A thin branch cable plugs into a pump's temperature control unit. This part is the plug's body. Distances run back from its front rim.
- Receptacle: MIL-DTL-26482 series I, shell 12. Barrel 15 mm; keys to 17.2 mm diameter, 2.4 wide at 0 degrees and 1.4 wide at 105, 140, 215 and 265, counter-clockwise from behind. It bottoms at 8.5 mm.
- Coupling ring: turns on this part; 19.3 mm bore, and a 17.2 mm lip from 16 to 19 mm. A wave spring, 17.2 x 19, works in 1.5 mm ahead of the lip.
- Contact insert: from behind; 12.7 mm, then 13.9 mm from 9.8 mm on. Its key, under the wide one, is 1.4 wide and reaches 6.9 mm from the axis.
- Nut: M17 x 1, from 19 to 24.5 mm.
- 50 N on the cable, square to the axis at 44.5 mm.
- Carries the screen's earth. 2,000 a year.

The shell is turned from aluminium, its keys are milled and its inner keyway is broached. The olive passivation conducts, so the screen's earth can pass through the threads.

A 19.1 mm flange does three jobs. Its front face stops the receptacle at 8.5 mm, its rim carries the coupling ring with 0.1 mm of clearance all round, and its back face, at 14.5 mm, supports the wave spring.

The bore steps from 12.8 to 14 mm at 9.8 mm, and the insert rests on that step. The insert's keyway runs under the wide key, where 1.65 mm of metal remains; between the keys it would leave about 0.5 mm. The keys' round roots are sunk 0.3 mm into the barrel, so that little of them stands in the receptacle's keyways.

The cable's pull bends the barrel most at the flange: at most 50 x 36 / 155 = 12 MPa, which is low for this alloy.

CAD program (OpenSCAD, mm):

```openscad
// Branch shell. z runs to the back and starts 0.5 mm behind the front rim, so distances from the rim are z + 0.5.

$fn = 96;

RUN = 0.2;
THREAD_LEAD = 0.7;
B_RING_BORE = 19.3;
B_BARREL_D = 15;
B_BARREL_Z = -0.5;
B_MOUTH = 12.8;
B_KEYS = [[0, 2.4], [105, 1.4], [140, 1.4], [215, 1.4], [265, 1.4]];  // angle from y, and width
B_KEY_D = 17.2;
B_KEY_ROOT = 0.8;
B_KEY_SUNK = 0.3;  // the keys' round roots are sunk into the barrel
B_FLANGE_Z = 8;
B_SPRING_Z = 14;
B_SHELL_END = 24;
B_THREAD = 17;
B_BORE = 14;
B_STEP_Z = 9.3;
B_INSERT_KEY_W = 1.5;  // under the master key
B_INSERT_KEY_TO = 6.95;
eps = 0.01;

// A round step about z.
module rod(d, z0, z1) {
    translate([0, 0, z0]) cylinder(d = d, h = z1 - z0);
}

// A key, or its keyway, from the axis toward y.
module key(z0, z1, w, to) {
    translate([-w / 2, 0, z0]) cube([w, to, z1 - z0]);
}

// One key of the barrel, with its round roots.
module barrel_key(width) {
    side = width / 2 + B_KEY_ROOT;
    radius = B_BARREL_D / 2 + B_KEY_ROOT - B_KEY_SUNK;
    root = radius * sin(acos(side / radius));
    translate([-width / 2, 0]) square([width, B_KEY_D]);
    translate([-side, 0]) square([2 * side, root]);
}

module key_roots(width) {
    side = width / 2 + B_KEY_ROOT;
    radius = B_BARREL_D / 2 + B_KEY_ROOT - B_KEY_SUNK;
    root = radius * sin(acos(side / radius));
    for (x = [-side, side])
        translate([x, root]) circle(r = B_KEY_ROOT);
}

module keyed_barrel() {
    intersection() {
        difference() {
            union() {
                circle(d = B_BARREL_D);
                for (k = B_KEYS) rotate(k[0]) barrel_key(k[1]);
            }
            for (k = B_KEYS) rotate(k[0]) key_roots(k[1]);
        }
        circle(d = B_KEY_D);
    }
}

// The flange and the thread's body, with a lead at its end.
module flange_and_thread() {
    flange_r = (B_RING_BORE - RUN) / 2;
    thread_r = B_THREAD / 2;
    rotate_extrude()
        polygon([
            [0, B_FLANGE_Z],
            [flange_r, B_FLANGE_Z],
            [flange_r, B_SPRING_Z],
            [thread_r, B_SPRING_Z],
            [thread_r, B_SHELL_END - THREAD_LEAD],
            [thread_r - THREAD_LEAD, B_SHELL_END],
            [0, B_SHELL_END]
        ]);
}

difference() {
    union() {
        translate([0, 0, B_BARREL_Z])
            linear_extrude(height = B_FLANGE_Z - B_BARREL_Z + eps) keyed_barrel();
        flange_and_thread();
    }
    rod(B_MOUTH, B_BARREL_Z - eps, B_STEP_Z + eps);
    rod(B_BORE, B_STEP_Z, B_SHELL_END + eps);
    key(B_BARREL_Z - eps, B_STEP_Z + eps, B_INSERT_KEY_W, B_INSERT_KEY_TO);
}
```
